- Insulates a 40.5 kV conductor through an earthed tank wall and seals the opening. 6,000 a year.
- Datum: sealing face on the axis, plus towards the wall.
- Cast in: 25 mm copper rod with 32 mm heads, end faces at +121.2 and −159.2, standing 1.5 proud; earthed perforated screen, 61 bore, 69 over its ends, from +8.5 to −47.5; four terminals at 90 degrees, 8 mm faces at radius 44.5, at −33.
- Connectors, both ends: cone 39.9 to 61.5 over 103.7 long, then a 76.2 shoulder for a 13 mm cuff.
- Wall: plain, 96 opening, sealed with 6 mm cord.
- Clamp ring from behind: 90 bore with 2 mm chamfer, 8 thick, to end before −28.5. Studs leave 150 across.
- Loads: 2.67 kN sideways at either end face; 50 Nm about the axis.
- One mould; no seam across cones or seal.

Silica-filled epoxy, gelled under pressure round the inserts, insulates and seals in one piece. The mould parts at the flange's front edge, which keeps its seam off the cones and the seal, so all faces draft away from there.

The groove is 4.5 mm deep and squeezes the cord by 25%. It starts at 105 across, which leaves a land outside the 96 opening, and the rim ends at 136. The flange is 19 thick, so the clamp ring ends at −27, clear of the terminals. Behind it a collar of 88 to 89 mm centres the ring.

The front shoulder drafts only 0.5 degrees and stays within 0.2 mm of 76.2. The rear one leans 3 degrees, down to 74.6, so the cuff grips less there; it still leaves 3.2 mm of resin over the screen's end. At the cone's foot the side load gives about 12 MPa before the notch effect of the 1.5 mm radius.

CAD program (FreeCAD, mm):

```python
"""Body. Drafted both ways from the flange's front edge, so that no mould seam crosses a cone or the groove."""

import FreeCAD as App
import Part
from FreeCAD import Vector
from math import atan, cos, radians, sin, tan

TIP_D, FOOT_D, CONE_L = 39.9, 61.5, 103.7
SHOULDER_D, SHOULDER_L = 76.2, 16
SHOULDER_DRAFT = 0.5  # about mid length, so that the cuff's seat stays within 0.2 of its size
REAR_SHOULDER_L, REAR_DRAFT, REAR_EDGE_R = 15, 3, 3  # the rear one leans in from the standard size at its root
FLANGE_D, FLANGE_T = 136, 19
GROOVE_ID, GROOVE_OD, GROOVE_DEPTH = 105, 122, 4.5  # squeezes the installer's 6 mm seal cord by 25%
COLLAR_D, COLLAR_L = 88, 20
DRAFT, GROOVE_DRAFT = 1.5, 5
TIP_R, ROOT_R, EDGE_R, RIM_R = 3, 2, 1.5, 0.8
COLLAR_Z = -FLANGE_T - COLLAR_L
REAR_FOOT_Z = COLLAR_Z - REAR_SHOULDER_L
FRONT_TIP_Z, REAR_TIP_Z = SHOULDER_L + CONE_L, REAR_FOOT_Z - CONE_L
MIDDLE_Z = (FRONT_TIP_Z + REAR_TIP_Z) / 2
ROD_D = 25  # 1.3 A/mm2
HEAD_D, PROUD, HEAD_EDGE_R = 32, 1.5, 0.5
HEAD_L, FLARE, FLARE_R = 6, 15, 10  # the two flares lock the rod lengthwise
FLARE_L = (HEAD_D - ROD_D) / 2 / tan(radians(FLARE))
ROD_L = FRONT_TIP_Z - REAR_TIP_Z + 2 * PROUD
SCREEN_ID, SCREEN_L, SCREEN_T = 61, 56, 0.5
CURL_D = 4  # each end is rolled half a turn outward, away from the rod, and stays open to the resin
STRAIGHT_L = SCREEN_L - CURL_D
MESH_D, MESH_AROUND, MESH_ROWS, MESH_PITCH = 4, 40, 11, 4.5  # staggered; resin runs through them
MESH_Z = [(row - (MESH_ROWS - 1) / 2) * MESH_PITCH for row in range(MESH_ROWS)]
MESH_STEP = 360 / MESH_AROUND
SEAM_COLUMN = 5  # left plain, between two terminals
TERMINALS, TERMINAL_ROW = 4, 2  # in the large collar, 14 behind the flange and clear of the clamp ring
TERMINAL_D, TERMINAL_L, TERMINAL_CHAMFER = 8, 13.5, 0.3
NECK_D, NECK_FROM, NECK_W = 6.5, 4, 2  # keys it in the resin
SEAT_D, SEAT_L = 5, 2  # narrow, to lie within 0.1 of the curved screen
RIVET_HOLE_D, SPIGOT_D, SPIGOT_L = 2, 1.9, SCREEN_T + 0.05
RIVET_D, RIVET_H = 3.5, 0.8  # the spigot's end, spun to a smooth dome inside the screen
SOLDER_D, SOLDER_H = 5.5, 0.6  # solder seals the riveted joint on both sides
SCREEN_HOLES = [
    (RIVET_HOLE_D if row == TERMINAL_ROW and column % (MESH_AROUND // TERMINALS) == 0 else MESH_D,
     (column + row % 2 / 2) * MESH_STEP, z)
    for row, z in enumerate(MESH_Z) for column in range(MESH_AROUND) if column != SEAM_COLUMN
]
SCREEN_Z = COLLAR_Z / 2
OUTWARD = App.Placement(
    Vector(SCREEN_ID / 2 + SCREEN_T, 0, 0),
    App.Rotation(Vector(0, 1, 0), Vector(0, 0, 1), Vector(1, 0, 0)),
)
TERMINAL_PLACES = [
    App.Placement(Vector(0, 0, SCREEN_Z + MESH_Z[TERMINAL_ROW]),
                  App.Rotation(Vector(0, 0, 1), i * 360 / TERMINALS)) * OUTWARD
    for i in range(TERMINALS)
]


def revolve(edges):
    """Solid of revolution about Z from the edges of a half section."""
    return Part.Face(Part.Wire(edges)).revolve(Vector(0, 0, 0), Vector(0, 0, 1), 360)


def make_turned(corners):
    """Solid of revolution with rounded corners and flat ends."""
    points = [Vector(r, 0, z) for r, z, _ in corners]
    points = [Vector(0, 0, points[0].z)] + points + [Vector(0, 0, points[-1].z)]
    edges = []
    start = points[0]
    for before, corner, after, (_, _, rounding) in zip(points, points[1:], points[2:], corners):
        back = (before - corner).normalize()
        onward = (after - corner).normalize()
        half = back.getAngle(onward) / 2
        reach = rounding / tan(half)
        arc_start = corner + back * reach
        arc_middle = corner + (back + onward).normalize() * (rounding / sin(half) - rounding)
        arc_end = corner + onward * reach
        edges.append(Part.LineSegment(start, arc_start).toShape())
        edges.append(Part.Arc(arc_start, arc_middle, arc_end).toShape())
        start = arc_end
    edges.append(Part.LineSegment(start, points[-1]).toShape())
    edges.append(Part.LineSegment(points[-1], points[0]).toShape())
    return revolve(edges)


def make_conductor():
    # The two knurled bands are drawn plain
    end = ROD_L / 2
    corners = [  # radius, place along the axis, rounding
        (ROD_D / 2, end - HEAD_L - FLARE_L, FLARE_R),
        (HEAD_D / 2, end - HEAD_L, FLARE_R),
        (HEAD_D / 2, end, HEAD_EDGE_R),
    ]
    far_corners = [(r, -z, rounding) for r, z, rounding in reversed(corners)]  # the far end is like the near one
    return make_turned(far_corners + corners)


def make_field_screen():
    """Rolled from sheet, welded along its plain column, and curled at both ends."""
    curl_x = (SCREEN_ID + CURL_D) / 2
    outer_r, inner_r = CURL_D / 2, CURL_D / 2 - SCREEN_T
    end = STRAIGHT_L / 2
    edges = []
    for r in outer_r, inner_r:
        edges.append(Part.LineSegment(Vector(curl_x - r, 0, -end), Vector(curl_x - r, 0, end)).toShape())
        for side in 1, -1:
            edges.append(Part.Arc(Vector(curl_x - r, 0, side * end),
                                  Vector(curl_x, 0, side * (end + r)),
                                  Vector(curl_x + r, 0, side * end)).toShape())
    for z in end, -end:
        edges.append(Part.LineSegment(Vector(curl_x + inner_r, 0, z), Vector(curl_x + outer_r, 0, z)).toShape())
    screen = revolve(Part.sortEdges(edges)[0])
    holes = [
        Part.makeCylinder(d / 2, 4 * SCREEN_T, Vector(SCREEN_ID / 2 - 2 * SCREEN_T, 0, z), Vector(1, 0, 0))
        .rotated(Vector(0, 0, 0), Vector(0, 0, 1), angle)
        for d, angle, z in SCREEN_HOLES
    ]
    return screen.cut(holes)


def make_screen_terminal():
    """As riveted; z = 0 is the seat that lies on the screen."""
    # The head is knurled against the screw's torque, and drawn plain
    tip_z = -SPIGOT_L - RIVET_H
    dome_r = ((RIVET_D / 2) ** 2 + RIVET_H ** 2) / (2 * RIVET_H)
    half = atan(RIVET_H / (RIVET_D / 2))
    dome = Part.Arc(Vector(0, 0, tip_z),
                    Vector(dome_r * sin(half), 0, tip_z + dome_r * (1 - cos(half))),
                    Vector(RIVET_D / 2, 0, -SPIGOT_L))
    outline = [
        (RIVET_D / 2, -SPIGOT_L),
        (SPIGOT_D / 2, -SPIGOT_L),
        (SPIGOT_D / 2, 0),
        (SEAT_D / 2, 0),
        (SEAT_D / 2, SEAT_L),
        (TERMINAL_D / 2, SEAT_L),
        (TERMINAL_D / 2, NECK_FROM),
        (NECK_D / 2, NECK_FROM),
        (NECK_D / 2, NECK_FROM + NECK_W),
        (TERMINAL_D / 2, NECK_FROM + NECK_W),
        (TERMINAL_D / 2, TERMINAL_L - TERMINAL_CHAMFER),
        (TERMINAL_D / 2 - TERMINAL_CHAMFER, TERMINAL_L),
        (0, TERMINAL_L),
        (0, tip_z),
    ]
    return revolve([dome.toShape()] + Part.makePolygon([Vector(r, 0, z) for r, z in outline]).Edges)


lean, groove_lean = tan(radians(DRAFT)), tan(radians(GROOVE_DRAFT))
taper = tan(radians(SHOULDER_DRAFT)) * SHOULDER_L / 2
corners = [  # radius, place along the axis, rounding
    (TIP_D / 2, FRONT_TIP_Z, TIP_R),
    (FOOT_D / 2, SHOULDER_L, EDGE_R),
    (SHOULDER_D / 2 - taper, SHOULDER_L, EDGE_R),
    (SHOULDER_D / 2 + taper, 0, ROOT_R),
    (GROOVE_ID / 2, 0, RIM_R),
    (GROOVE_ID / 2 + groove_lean * GROOVE_DEPTH, -GROOVE_DEPTH, RIM_R),
    (GROOVE_OD / 2 - groove_lean * GROOVE_DEPTH, -GROOVE_DEPTH, RIM_R),
    (GROOVE_OD / 2, 0, RIM_R),
    (FLANGE_D / 2, 0, RIM_R),
    (FLANGE_D / 2 - lean * FLANGE_T, -FLANGE_T, EDGE_R),
    (COLLAR_D / 2 + lean * COLLAR_L, -FLANGE_T, ROOT_R),  # plain back for the clamp ring
    (COLLAR_D / 2, COLLAR_Z, EDGE_R),
    (SHOULDER_D / 2, COLLAR_Z, ROOT_R),
    (SHOULDER_D / 2 - tan(radians(REAR_DRAFT)) * REAR_SHOULDER_L, REAR_FOOT_Z, REAR_EDGE_R),
    (FOOT_D / 2, REAR_FOOT_Z, EDGE_R),
    (TIP_D / 2, REAR_TIP_Z, TIP_R),
]
# The inserts are drawn without their tapped holes: the mould's screws keep resin out of the threads
inserts = [make_screen_terminal().transformed(place.toMatrix()) for place in TERMINAL_PLACES]
inserts += [
    make_conductor().translated(Vector(0, 0, MIDDLE_Z)),
    make_field_screen().translated(Vector(0, 0, SCREEN_Z)),
]
body = make_turned(corners)
# Solder fills these rooms round the rivets; they are drawn empty
solder = Part.makeCylinder(SOLDER_D / 2, 2 * SOLDER_H, Vector(0, 0, -SOLDER_H))
for place in TERMINAL_PLACES:
    body = body.cut(solder.transformed(place.toMatrix()))
for embedded in inserts:
    body = body.cut(embedded)

result = body
Part.show(result)
```
